- Bearing between a steel ball and its housing in a steering joint. Datum: ball centre, stud upward.
- Ball: 18 mm, with a 10 mm neck that tilts up to 21.2°.
- Housing: 21 mm bore, cylindrical below the centre. Above it the bore is a 21 mm sphere, open at the top through a 16 mm mouth at +6.8 mm.
- The seat is pressed in from below, already on the ball. A flat steel plate then closes the bore at -9.6 mm, give or take 0.05 mm.
- Steering load: 1,500 N sideways, both ways. Along the stud: 500 N, up and down.
- Play: 0.2 mm at most. The ball must turn without stick.
- Greased once, for life. Water must not get in past the plate.
- 100,000 a year.

Sideways load presses on the ball's equator, so that zone must stay whole. I make the seat as one acetal moulding with a 1.5 mm wall, and its six slots stop 2 mm above the equator. The unbroken band bears about 12 MPa.

The fingers wrap the ball 30° past the equator. Moulded that way, they would have to stretch 15% to leave the core. So they are moulded straight, with slots that widen from 1 to 2.4 mm, and the housing's sphere bends them in until the slots are parallel.

The outside is 21.04 mm, a light press fit. On the foot, a ring-shaped rib 0.3 mm high is crushed to about 0.1 mm by the plate. It absorbs the depth tolerance, preloads the ball and seals the back. If it crept away entirely, the play would be about 0.1 mm.

A 3 mm chamfer takes off the lower corner, which would otherwise be 5 mm thick and sink. A ring groove, the slots and a 7 mm hole in the foot hold the grease.

The part in OpenSCAD (millimetres):

```openscad
// Seat cup. Moulded with straight fingers, which the housing's ledge bends in over the ball as it is pressed home

$fn = 96;

BORE = 21;
PLATE_SEAT = -9.6;
BALL_D = 18;
SEAT_D = BORE + 0.04;
SEAT_WRAP = 30;  // it wraps the ball so many degrees past the equator
SEAT_CHAMFER = 3;
// Slots stop short of the equator, which carries the steering load
SLOTS = 6;
SLOT_W = 1;
SLOT_R = 0.4;
SLOT_FOOT = 2;
RIB_D = 13.5;
RIB_MOULDED = [0.4, 0.3];  // width and height
RIB_CRUSHED = [0.6, 0.1];
CUP_FOOT = PLATE_SEAT + RIB_CRUSHED[1];
GREASE_HOLE = 7;
GREASE_RING_D = 14.4;
GREASE_RING_Z = -6.5;
GREASE_R = 0.6;

fitted = true;

ball = BALL_D / 2;
side = SEAT_D / 2;
rib = RIB_D / 2;
width = fitted ? RIB_CRUSHED[0] : RIB_MOULDED[0];
height = fitted ? RIB_CRUSHED[1] : RIB_MOULDED[1];
crest = fitted
    ? [for (way = [-1, 1]) [rib + way * width / 2, CUP_FOOT - height]]
    : [[rib, CUP_FOOT - height]];

// Fingers; the slots between them narrow as they close
length = fitted ? side : (ball + side) / 2 * SEAT_WRAP * PI / 180;
gape = fitted ? SLOT_W : SLOT_W + PI * (ball + side) * (1 - cos(SEAT_WRAP)) / SLOTS;
arc_steps = 12;

module finger_profile() {
    if (fitted)
        polygon([
            [0, 0],
            for (i = [0 : arc_steps])
                side * [cos(SEAT_WRAP * i / arc_steps), sin(SEAT_WRAP * i / arc_steps)]
        ]);
    else
        translate([ball, 0])
            square([side - ball, length]);
}

module slot() {
    over = 1;  // clears the finger tips
    rotate([90, 0, 0])
        linear_extrude(height = 2 * SEAT_D, center = true)
            offset(r = SLOT_R)
                offset(delta = -SLOT_R)
                    polygon([
                        [-SLOT_W / 2, SLOT_FOOT], [SLOT_W / 2, SLOT_FOOT],
                        [gape / 2, length], [gape / 2, length + over],
                        [-gape / 2, length + over], [-gape / 2, length]
                    ]);
}

// Cup and rib
module cup_profile() {
    polygon([
        [GREASE_HOLE / 2, 0], [GREASE_HOLE / 2, CUP_FOOT],
        [rib - width / 2, CUP_FOOT], each crest, [rib + width / 2, CUP_FOOT],
        [side - SEAT_CHAMFER, CUP_FOOT], [side, CUP_FOOT + SEAT_CHAMFER], [side, 0]
    ]);
}

// A ring groove holds grease, as do the slots and the hole
module groove_profile() {
    offset(r = GREASE_R)
        offset(delta = -GREASE_R)
            translate([-GREASE_RING_D / 2, GREASE_RING_Z])
                square([GREASE_RING_D, -GREASE_RING_Z]);
}

difference() {
    rotate_extrude()
        difference() {
            union() {
                finger_profile();
                cup_profile();
            }
            circle(r = ball);
            groove_profile();
        }

    for (k = [0 : SLOTS / 2 - 1])
        rotate([0, 0, k * 360 / SLOTS])
            slot();
}
```
